- Lid of a toy's greased gear case, and frame of the foot round it.
- Datum: drive axle on the foot's middle plane; y back, z up, x sideways, in mm.
- The case joins it at x = -4. Gear shafts, 2 mm steel, pressed into the case, at (y, z) = (8.0, 5.6), (18.6, 3.7) and (29.3, 3.7).
- Motor: 20.1 across, 15.1 over its flats, on the +x side at (40.1, 3.7). Front boss 6.1.
- Drive axle: 2 mm, 134 rpm; wheels face x = 16.7 either side. The case carries it too, next to its gear, in a 2.1 mm bore from x = -15 to -16.5. Idler axle: 2 mm at (65, -6); idlers face x = 5 either side.
- Ankle: 3 mm pin at (33, 26), between shin faces at x = 9.2 either side.
- Link: headed 3 mm pin at (45, 33), its tip at x = -10.3. Link 3 thick, on x = 0.
- Foot shell: bosses at (-14, 8) and (57, 8), 5.2 across at their end, x = -5, and 5.44 at x = 4. The right foot is the mirror image and takes the same plate.
- Case screws, 2.3 mm, at (26.5, 15), (50, 13.5) and (-4.2, 12.7). The first two also hold the cap that clamps the motor.
- Load: 20 N fore or aft at the floor, 37 below the ankle. The leg swings 13 degrees each way while the foot stays level.
- 200,000 a year.

One moulding holds every centre that matters, save the drive axle's at its gear, so gear mesh and ankle depend little on how pieces are stacked. I choose PA6: steel axles can run in it directly, and it is tough and lives well with grease.

The plate is only 1.5 mm thick. Its stiffness comes from what stands on it: a hollow walled tower up to the ankle, and a rib 7.5 mm high from the drive axle to the ankle.

Shaft bores are 2.1 mm at their narrow end and open with their draft. The drive axle's reaches 2.77 mm at x = -9, too loose to hold the centre of its gear. The case does that: it has a 2.1 mm bore for this axle and a press fit for the shaft that drives it. The drive axle's boss reaches out to 16.5 mm, close behind the wheel, so the overhang stays short. The ankle boss is 18 mm long and fills the space between the shin's faces, less 0.2 mm a side.

The link keeps the foot level. 20 N x 37 mm over its 12 mm offset is 62 N on an overhung pin, and 73 N at the end of the swing, where the offset shrinks to 10.1 mm. So its seat is tight over its whole length, knurl and shank, and the pin cannot rock.

The motor sits by its boss in a 6.2 mm hole. All bores lie along the pull, and no slides are needed.

The eyes for the foot's bosses taper the way the left foot's bosses do. In the right foot the boss comes from the other side and is 5.44 mm across at the eye's narrow end, where an eye of 5.40 mm would bind by 0.03 mm. So the narrow end is 5.60 mm, which leaves 0.17 mm of play across the boss in the right foot and 0.38 mm in the left.

CAD program (build123d, mm):

```python
"""Gear plate. The origin is on the floor: the brief's datum, the drive axle, lies at y = -30, z = 11."""

import functools
import math
from build123d import *

def tan(degrees):
    return math.tan(math.radians(degrees))


def polar(centre, radius, degrees):
    return centre[0] + radius * math.cos(math.radians(degrees)), centre[1] + radius * math.sin(math.radians(degrees))


PLAY = 0.2  # at running faces
DRAFT = 0.75  # bosses, ribs and cut edges
KNURL_SEAT = 0.985  # a hole for a knurled pin, as a share of the pin
SPIGOT = 1.0  # a screw boss enters its mate so far
SCREW = dict(d=2.6, length=8, head=4.9, high=2.15, pilot=2.1, clear=2.8, boss=5.2, well=5.4, tube=8.0)  # pan-head tapping screw 2.6 x 8
SMALL_SCREW = dict(d=2.3, length=7, head=4.4, high=1.9, pilot=1.85, clear=2.5, boss=4.6, well=4.9, tube=7.4)  # pan-head tapping screw 2.3 x 7
LEG_Y = 3
HIP = (LEG_Y, 158)
ANKLE = (LEG_Y, 37)
PIN = dict(d=3, head=5, high=1, long=45, short=12, knurl=6, edge=0.3)  # the long ones, at knee and ankle, have no head: a stud or cap is pressed on each end
BORE = PIN["d"] + PLAY
GRIP = 3  # of a knurl in its seat
SHANK_SEAT = PIN["d"] - 0.01  # a light press on the plain shank of a link pin
PIVOT_BOSS = 7.4
FOOT_SCREWS = [(-44, 19), (27, 19)]
FOOT_JOINT = -5
LINK_OFFSET = (12, 7)  # the inner link's pivots, from hip and ankle: it keeps the foot level and leads the knee
LINK_TOP, LINK_FOOT = ((LEG_Y + LINK_OFFSET[0], z + LINK_OFFSET[1]) for _, z in (HIP, ANKLE))
LINK_T = 3
LINK_FACE = LINK_T / 2 + PLAY
MODULE, PINION, WHEEL, AXLE_GEAR = 0.5, 11, 32, 28  # 62.7 to 1
GEAR_STEP = 2.5
SHAFT_D = 2
TYRE_D = 22
IDLER_D = 10
IDLER_X = 5
AXLE = (-30, TYRE_D / 2)  # a tyre's radius above the floor
IDLER = (35, IDLER_D / 2)
STAGE = MODULE * (PINION + WHEEL) / 2
MESH_ANGLES = (35, -10, 0, 0)  # from the axle back to the motor
THIRD = polar(AXLE, MODULE * (PINION + AXLE_GEAR) / 2, MESH_ANGLES[0])
SECOND = polar(THIRD, STAGE, MESH_ANGLES[1])
FIRST = polar(SECOND, STAGE, MESH_ANGLES[2])
MOTOR = polar(FIRST, STAGE, MESH_ANGLES[3])
GEAR_SHAFTS = [FIRST, SECOND, THIRD]
CASE_WALL, CASE_JOINT, CASE_SIDE = 1.5, -4, 16.5
MOTOR_FACE = CASE_JOINT + CASE_WALL
GEAR_FACE = CASE_JOINT - 0.4
CASE = [(-40.6, 7), (-36, 1.7), (-26, 1.7), (-21, 4.7), (13, 4.7), (17, 9), (23, 21.5), (23, 26), (20.5, 28.3), (-5, 29.5), (-9, 27), (-35, 27), (-38.6, 23), (-40.6, 15)]
CASE_SCREWS = [(-3.5, 26), (20, 24.5), (-34.2, 23.7)]  # the first two hold the motor cap too
TOWER = [(-20, 26.5), (21, 26), (19.5, 45), (16, 48.5), (0, 44.4), (-4.6, 39.5)]
TOWER_BOSS = 9
CHASSIS_RIB = [(-31.6, 12.8), (-27.6, 22.5), (-8.4, 30.2), (0.4, 35.9), (1.1, 34.8), (-7.8, 29), (-26.6, 21.5), (-30.4, 12.3)]  # from the axle to the ankle
DC_MOTOR_BOSS = 6.1  # boss round the shaft, diameter


def spot(axis, at, level):
    """The point at that level along the axis; "at" holds the other two coordinates, in the order x, y, z."""
    values, k = list(at), "xyz".index(axis)
    return Vector(*values[:k], level, *values[k:])


def rod(axis, at, d, start, end, draft=0.0):
    """A round boss or hole: d across at its start, growing by the draft toward its end."""
    place = Plane(spot(axis, at, start), z_dir=spot(axis, (0, 0), end - start))
    if not draft:
        return Solid.make_cylinder(d / 2, abs(end - start), place)
    return Solid.make_cone(d / 2, d / 2 + abs(end - start) * tan(draft), abs(end - start), place)


def grown(points, by):
    """The polygon with every side moved outward."""
    turn = math.copysign(1, sum(a[0] * b[1] - b[0] * a[1] for a, b in zip(points, [*points[1:], points[0]])))
    out = []
    for a, p, b in zip([points[-1], *points], points, [*points[1:], points[0]]):
        m, n = (Vector(q[1] - o[1], o[0] - q[0]).normalized() * turn for o, q in ((a, p), (p, b)))
        step = (m + n) * (by / (1 + m.dot(n)))
        out.append((p[0] + step.X, p[1] + step.Y))
    return out


def ring(axis, points, level, radius=0.0):
    """A closed outline at that level, its corners rounded over the given length."""
    corners = [spot(axis, p, level) for p in points]
    if not radius:
        return Wire.make_polygon(corners)
    bends = [[p + (q - p) * min(radius / (q - p).length, 0.45) for q in (a, b)] for a, p, b in zip([corners[-1], *corners], corners, [*corners[1:], corners[0]])]
    return Wire([edge for p, (a, b), (c, _) in zip(corners, bends, [*bends[1:], bends[0]]) for edge in (Edge.make_bezier(a, p, b), Edge.make_line(b, c))])


def stack(axis, points, steps, radius=0.0):
    """A solid through copies of one outline; steps: (level, how far the outline has grown there)."""
    return Solid.make_loft([ring(axis, grown(points, by), level, radius) for level, by in steps], ruled=True)


def slab(axis, points, start, end, draft=DRAFT, radius=0.0):
    """A rib, pad or window: the outline at its start, growing by the draft toward its end."""
    return stack(axis, points, [(start, 0), (end, abs(end - start) * tan(draft))], radius)


def turned(axis, at, profile):
    """A solid of revolution from (radius, level) points."""
    face = Face(Wire.make_polygon([spot(axis, (at[0] + r, at[1]), level) for r, level in profile]))
    return Solid.revolve(face, 360, Axis(spot(axis, at, 0), spot(axis, (0, 0), 1)))


def link_seat(at, floor, mouth):
    """A hole along x for the overhung pin of a leg's link, tight all the way: it grips the knurl at its floor, and the shank behind its lead-in."""
    way, r, shank, edge = math.copysign(1, mouth - floor), PIN["d"] * KNURL_SEAT / 2, SHANK_SEAT / 2, PIN["edge"]
    step = GRIP + (shank - r) / tan(0.6)
    return turned("x", at, [(0, floor), (r, floor), (r, floor + way * GRIP), (shank, floor + way * step), (shank, mouth - way * edge), (shank + 2 * edge, mouth + way * edge), (0, mouth + way * edge)])


def cut(*tools):
    add(list(tools), mode=Mode.SUBTRACT)


@functools.cache
def make_gear_plate():
    """The lid of the gear case, and the foot's chassis: it carries the motor, the idlers and the ankle."""
    eye = FOOT_JOINT + SPIGOT
    with BuildPart() as plate:
        add([slab("x", outline, CASE_JOINT, MOTOR_FACE, 0) for outline in (CASE, TOWER, [(-44, 15.5), (-38, 12), (-37, 24), (-44, 22.5)], [(13, 4.7), (IDLER[0] - 5, 4.7), (IDLER[0], 3), (IDLER[0] + 2, 6), (30, 20), (22, 26), (15, 15)])])
        add(slab("x", [(-5.5, 30.2), (20.3, 29.2), *TOWER[2:]], CASE_JOINT, -TOWER_BOSS + 0.5, -DRAFT) - slab("x", grown([(-5.5, 30.2), (20.3, 29.2), *TOWER[2:]], -1.5), CASE_JOINT, -TOWER_BOSS, DRAFT))
        add(slab("x", CHASSIS_RIB, 5, MOTOR_FACE))
        add([rod("x", at, 8, eye, -eye, -DRAFT) for at in FOOT_SCREWS])
        for at, d, first, last in ((ANKLE, PIVOT_BOSS, -TOWER_BOSS, TOWER_BOSS), (LINK_FOOT, 6.6, -10.5, -LINK_FACE), (AXLE, 5.6, -9, CASE_SIDE), (IDLER, 5.2, PLAY - IDLER_X, IDLER_X - PLAY)):
            add([rod("x", at, d, CASE_JOINT, end, -DRAFT) for end in (first, last)])
        add([rod("x", at, 4.2, GEAR_FACE - k * GEAR_STEP + PLAY, CASE_JOINT + 0.5, DRAFT) for k, at in enumerate(GEAR_SHAFTS)])
        for at, d, first, last in ((ANKLE, BORE, -TOWER_BOSS, TOWER_BOSS), (AXLE, SHAFT_D + 0.1, -9, CASE_SIDE), (IDLER, SHAFT_D + 0.1, -IDLER_X, IDLER_X)):
            cut(rod("x", at, d, last + 0.01, first - 0.01, DRAFT))
        cut(*(rod("x", at, SHAFT_D + 0.1, MOTOR_FACE, -12, DRAFT) for at in GEAR_SHAFTS), rod("x", MOTOR, DC_MOTOR_BOSS + 0.1, 0, -6), link_seat(LINK_FOOT, -10.5, -LINK_FACE))
        cut(*(rod("x", at, SMALL_SCREW["clear"], 0, -6) for at in CASE_SCREWS), *(rod("x", at, SCREW["boss"] + 0.4, eye - 0.1, 0.1 - eye, DRAFT) for at in FOOT_SCREWS))  # in the right foot a boss is thickest at its eye's narrow end
    return plate.part


result = make_gear_plate()
```
